A sealed RJ45 data plug latches onto a motor's electronics hood. We need the collar that receives it, 20,000 a year. It must stay put for good when the cable pulls sideways with 40 N, in oil mist.

Datum: the hood's flat outer face, outwards positive, centred on the socket. The hood has a window 19.4 mm square with 4 mm corners, in a wall 2.6 to 2.9 mm thick. Behind it stands a jack 16 mm wide, its face at -3.4.

The plug needs an opening 21 mm across at its mouth, 11.7 mm out, with a rib 1.6 mm wide and 0.8 mm high on each side, ending at 6. Outside, the collar is 23.4 mm square; sharp upper and round lower corners key the plug. Its arms snap over a lug on each side, 3 mm wide and 1 mm proud, and catch at about 6.3.

Thin walls with lugs outside and ribs inside suit zinc die casting. The lugs would lock a plain two-part die, so I part it at their highest point, 6.8 mm from the hood. The outside then narrows by 1.2° both ways. Each lug has a long ramp towards the plug and a steep catch towards the hood. The wall is 1.1 mm at the mouth.

The inside wall slopes in to 10.1 mm from the middle at the floor. Ribs with their inner faces at 9.5 mm would stand only 0.6 mm out of it, 0.2 mm short of what the plug needs, so I set the faces at 9.3 mm, and the ribs stand 0.8 mm proud.

A spigot 3 mm long fits the window with 0.15 mm of play. There is no room for screws, so two tabs, 10 mm wide and 1.2 mm thick, go through and are spread behind the wall. Their heads reach 0.9 mm past the window's edge on each side. Zinc is soft enough for this staking.

The tabs begin 8.3 mm from the middle, so their heads clear the jack's sides by 0.3 mm. Sealant under the collar closes the joint.

The model, in CadQuery:

```python
"""Socket shroud. Its two tabs are staked over the inside of the hood's front wall."""

import math
import cadquery as cq

BASE_TOP = 10.2
HOOD_CORE_DRAFT = 1
HOOD_WALL = 2.4
SOCKET_H, SHROUD_W, SHROUD_L, SHROUD_WALL, WINDOW_W, WINDOW_R = 29.2, 23.4, 11.7, 1.1, 19.4, 4
SHROUD_LUG, SHROUD_SPIGOT = 6.8, 3                  # the latch lugs' highest point, where the die parts
SHROUD_TAB, SHROUD_HEAD = (8.3, 9.5, 10), (10.6, 3.6)      # two tabs, from, to and wide, are staked out to this width and depth
SHROUD_KEY = (1.6, 0.8, 6)                          # a rib inside each side: its width, its height above the wall, and where it ends


def drafted(sketch, start, end, draft, radius=0):
    """A prism along z that narrows from start to end, where its edge is rounded."""
    prism = cq.Workplane("XY").placeSketch(sketch).extrude(abs(end - start), taper=draft)
    if radius:
        prism = prism.faces(">Z").edges().fillet(radius)
    if end < start:
        prism = prism.mirror("XY")
    return prism.translate((0, 0, start))


def window_sketch(play=0):
    return cq.Sketch().rect(WINDOW_W - play, WINDOW_W - play).vertices().fillet(WINDOW_R - play / 2).reset()


def shroud_sketch(inset, top_r):
    """Crowned sides and round lower corners; the upper corners key the plug."""
    half, crown, low = SHROUD_W / 2 - inset, 0.9, 7 - inset
    side = half - crown
    corners = [(-side, -half), (side, -half), (half + 0.1, 0), (side, half), (-side, half), (-half - 0.1, 0)]
    return (
        cq.Sketch()
        .polygon(corners + corners[:1])
        .vertices("<Y").fillet(low).reset()
        .vertices(">Y").fillet(top_r).reset()
        .vertices("<X or >X").fillet(40).reset()
    )


def shroud_body():
    shroud = (
        drafted(shroud_sketch(0, 1), SHROUD_LUG, SHROUD_L, 1.2)
        .union(drafted(shroud_sketch(0, 1), SHROUD_LUG, 0, 1.2))
        .union(drafted(window_sketch(0.15), 0, -SHROUD_SPIGOT, 1.5))
    )
    for side in (-1, 1):      # latch lugs, with a ramp for the plug's arms
        foot = side * (SHROUD_W / 2 - 0.7)
        lug = [(foot, SHROUD_LUG - 0.6), (foot + side * 1.7, SHROUD_LUG - 0.4), (foot + side * 1.7, SHROUD_LUG + 0.6), (foot, SHROUD_LUG + 4.2)]
        shroud = shroud.union(cq.Workplane("XZ").polyline(lug).close().extrude(1.5, both=True))
    shroud = shroud.cut(drafted(shroud_sketch(SHROUD_WALL + 0.1, 6), SHROUD_L, 1.4, 1.7, 0.5))
    shroud = shroud.cut(drafted(window_sketch(2.6), 1.4, -SHROUD_SPIGOT, 2))
    wide, high, long = SHROUD_KEY
    wall = SHROUD_W / 2 - SHROUD_WALL - 0.5      # at the floor, where the draft brings it nearest the middle
    key = drafted(cq.Sketch().push([(wall + (0.7 - high) / 2, 0)]).rect(high + 0.7, wide).reset(), 1, long, 1.5)
    return shroud.union(key).union(key.mirror("YZ"))


(start, end, wide), (reach, deep) = SHROUD_TAB, SHROUD_HEAD
wall = [(y, -HOOD_WALL - (SOCKET_H + y - BASE_TOP) * math.tan(math.radians(HOOD_CORE_DRAFT))) for y in (-wide / 2, wide / 2)]
head = (
    cq.Workplane("YZ")
    .workplane(offset=start)
    .polyline([*wall, (wide / 2, -deep), (-wide / 2, -deep)])
    .close()
    .extrude(reach - start)
)

result = shroud_body().union(head).union(head.mirror("YZ"))
```
